Design the frame of a bench reagent dispenser, 500 a year; it carries deck, air unit and sockets. In mm, x runs from the middle, y from the front, z from the bench.

- Deck: underside z 65.24; M3 screws x ±163.5, y 147, 283.
- Floor: top z 5.52; M3 screws x ±163.5, y 80, 260.
- Housing: ribs stand at z 65.24, x ±163 outward, y 50, 105; walls beyond x ±172.8, open below z 58 at the rear and, from y 58 back, at the sides.
- Belt motor: 35 square at x/y 140/194, slides 1 outward.
- Rear face y 322, as x/z: inlet 27.5x47.5 at 148/35, USB 14x13 at -141/19.1, serial 32x14 at -111/19.9, grommet 12 at -8/46, M4 earth 85/50.
- Tapped M3: pump 66/32, 102/32; valves 12/22, 12/42, 34/22, 34/42; air block -61/44, -47/44.
- M3 screws: rear box -89/20, -89/44, 127/20, 127/44; transport -145/50.

Load 11 kg; ethanol wiping. The 75 W supply needs air from both sides; no 4 mm pin may enter.

A deck and a floor have to be held 59.7 mm apart, with a wall for the sockets and air for the supply. I fold both sides and the rear from one strip of 1.52 mm steel DC01, powder-coated, so the corners need no joints. Powder insulates, and the mains earth has to reach bare steel, so a patch 12 mm across round the M4 earth hole is masked on the inside before coating. It leaves 2 mm bare all round an 8 mm ring terminal, out of reach of the wiping. The program notes the patch at the hole.

Each side has 294 square holes of 3.5 mm, too small for a 4 mm pin. A turret punch makes them with one standard tool. If only the 41 webs of 2.5 mm between them carried the 11 kg, the stress would be 108/(2 x 41 x 2.5 x 1.52) = 0.35 MPa.

Flanges 14 mm wide turn inward at the top and bottom of both sides. At x ±163.5 the nuts for deck and floor sit in the middle of their flat part. Near the rear corners, slots end the flanges' bends, so that the sheet doesn't tear there. The right-hand top flange has a notch 3 mm deep: the belt motor reaches x 158.5, and the flange begins at x 158.

CAD program (FreeCAD, mm):

```python
"""Chassis."""

import FreeCAD as App
import Part
from FreeCAD import Vector

X = Vector(1, 0, 0)
Y = Vector(0, 1, 0)
Z = Vector(0, 0, 1)
SHEET = 1.52
PLATE = 4.76
CLINCH_HOLE = 4.2
FLOOR_Z, CHASSIS_W, CHASSIS_Y, FLANGE = 4, 344, (44, 322), 14
REAR, FLOOR_TOP = CHASSIS_Y[1], FLOOR_Z + SHEET
FLANGE_END, REAR_FLANGE, RELIEF = 292, 128, (2, 4)
MOTOR_NOTCH = (3, 46)  # in the top flange, so that the belt motor can slide out to tension its belt
DECK_Z = 70
DECK_LOW = DECK_Z - PLATE
DECK_SCREWS, FLOOR_SCREWS = ([(x, y) for x in (-163.5, 163.5) for y in rows] for rows in ((147, 283), (80, 260)))
VENT, VENT_PITCH, VENT_COUNT, VENT_AT = 3.5, 6, (42, 7), (186, 34)
BOX_X = (-80, 118)
BOX_SCREWS = [(x, z) for x in (BOX_X[0] - 9, BOX_X[1] + 9) for z in (20, 44)]
INLET, INLET_CUT, GROMMET, EARTH, PARK = (148, 35), (27.5, 47.5), (-8, 46), (85, 50), (-145, 50)  # x, z on the rear wall
BOARD = (-85, 269)
STANDOFF = 8
BOARD_Z = FLOOR_Z + STANDOFF
PORTS = {"usb": (-56, 14, 13, 5.5), "serial": (-26, 32, 14, 6.3)}  # x on the board, cut-out, height
PUMP, AIR_VALVES, AIR_BLOCK = (84, 32), [(12, 32), (34, 32)], (-54, 44)  # x, z on the rear wall
AIR_BLOCK_HOLES = (-7, 7)
AIR_SCREWS = [*((PUMP[0] + x, PUMP[1]) for x in (-18, 18)), *((x, z + k) for x, z in AIR_VALVES for k in (-10, 10)),
              *((AIR_BLOCK[0] + x, AIR_BLOCK[1]) for x in AIR_BLOCK_HOLES)]
BELT_Y = 194


def block(x0, x1, y0, y1, z0, z1):
    """A box between the given limits."""
    return Part.makeBox(x1 - x0, y1 - y0, z1 - z0, Vector(x0, y0, z0))


def holes(points, d, depth, way=Z):
    """Round cutters that run from the points along way."""
    return [Part.makeCylinder(d / 2, depth, Vector(*p), way) for p in points]


def folded(t, *middle):
    """The section of sheet of thickness t, folded along its middle line with an inside radius of t.

    The folds are square and all turn the same way.
    """
    middle = [Vector(*p) for p in middle]
    bends = []
    for before, corner, after in zip(middle, middle[1:], middle[2:]):
        a, b = (before - corner).normalize(), (after - corner).normalize()
        bends.append((corner + (a + b) * (1.5 * t), a, b))

    lines, starts, ends = [], [], []
    for r, shift in ((t, t / 2), (2 * t, -t / 2)):  # inside, outside
        point = middle[0] + bends[0][2] * shift
        starts.append(point)
        for centre, a, b in bends:
            lines.append(Part.LineSegment(point, centre - b * r))
            lines.append(Part.Arc(centre - b * r, centre - (a + b).normalize() * r, centre - a * r))
            point = centre - a * r
        ends.append(middle[-1] + bends[-1][1] * shift)
        lines.append(Part.LineSegment(point, ends[-1]))
    lines += [Part.LineSegment(*starts), Part.LineSegment(*ends)]
    return Part.Face(Part.Wire(Part.sortEdges([line.toShape() for line in lines])[0]))


t, w, (slot, deep) = SHEET, CHASSIS_W / 2, RELIEF
low, high, side, back = FLOOR_TOP + t / 2, DECK_LOW - t / 2, w - t / 2, REAR - t / 2

# Rear wall and the rear ends of the side walls, with reliefs for the flanges
walls = folded(t, (-side, FLANGE_END, FLOOR_TOP), (-side, back, FLOOR_TOP), (side, back, FLOOR_TOP), (side, FLANGE_END, FLOOR_TOP))
chassis = walls.extrude(Z * (DECK_LOW - FLOOR_TOP))
reliefs = [block(-w, w, FLANGE_END, FLANGE_END + slot, z, z + deep) for z in (FLOOR_TOP, DECK_LOW - deep)]
reliefs.append(block(-REAR_FLANGE - slot, REAR_FLANGE + slot, REAR - t, REAR, DECK_LOW - deep, DECK_LOW))
chassis = chassis.cut(reliefs)

# Rear flange, and the side walls with their flanges
x = -REAR_FLANGE
section = folded(t, (x, back, DECK_LOW - deep), (x, back, high), (x, REAR - FLANGE, high))
flanges = [section.extrude(X * (2 * REAR_FLANGE))]
for s in (-1, 1):
    section = folded(t, *((s * x, FLANGE_END, z) for x, z in ((w - FLANGE, high), (side, high), (side, low), (w - FLANGE, low))))
    flanges.append(section.extrude(Y * (CHASSIS_Y[0] - FLANGE_END)))
chassis = chassis.fuse(flanges).removeSplitter()

cuts = [block(w - FLANGE, w - FLANGE + MOTOR_NOTCH[0], BELT_Y - MOTOR_NOTCH[1] / 2, BELT_Y + MOTOR_NOTCH[1] / 2, DECK_LOW - t, DECK_LOW)]
cuts += holes([(x, y, DECK_LOW - t) for x, y in DECK_SCREWS] + [(x, y, FLOOR_TOP) for x, y in FLOOR_SCREWS], CLINCH_HOLE, t)
# Round the earth hole, a patch 12 across on the inside is masked from the powder, so that the earth reaches bare steel
for places, d in (([*BOX_SCREWS, PARK], CLINCH_HOLE), (AIR_SCREWS, 3.4), ([GROMMET], 12), ([EARTH], 4)):
    cuts += holes([(x, REAR, z) for x, z in places], d, t, -Y)

# C14 inlet, USB-B and nine-pin D-sub
openings = [(*INLET, *INLET_CUT)]
openings += [(BOARD[0] + x, BOARD_Z + 1.6 + z, wide, tall) for x, wide, tall, z in PORTS.values()]
for x, z, wide, tall in openings:
    cuts.append(block(x - wide / 2, x + wide / 2, REAR - t, REAR, z - tall / 2, z + tall / 2))
chassis = chassis.cut(cuts)

# Square vent holes through both side walls
vents = []
for i in range(VENT_COUNT[0]):
    for j in range(VENT_COUNT[1]):
        y = VENT_AT[0] + (i - (VENT_COUNT[0] - 1) / 2) * VENT_PITCH
        z = VENT_AT[1] + (j - (VENT_COUNT[1] - 1) / 2) * VENT_PITCH
        vents.append(block(-w, w, y - VENT / 2, y + VENT / 2, z - VENT / 2, z + VENT / 2))

result = chassis.cut(vents)
Part.show(result)
```
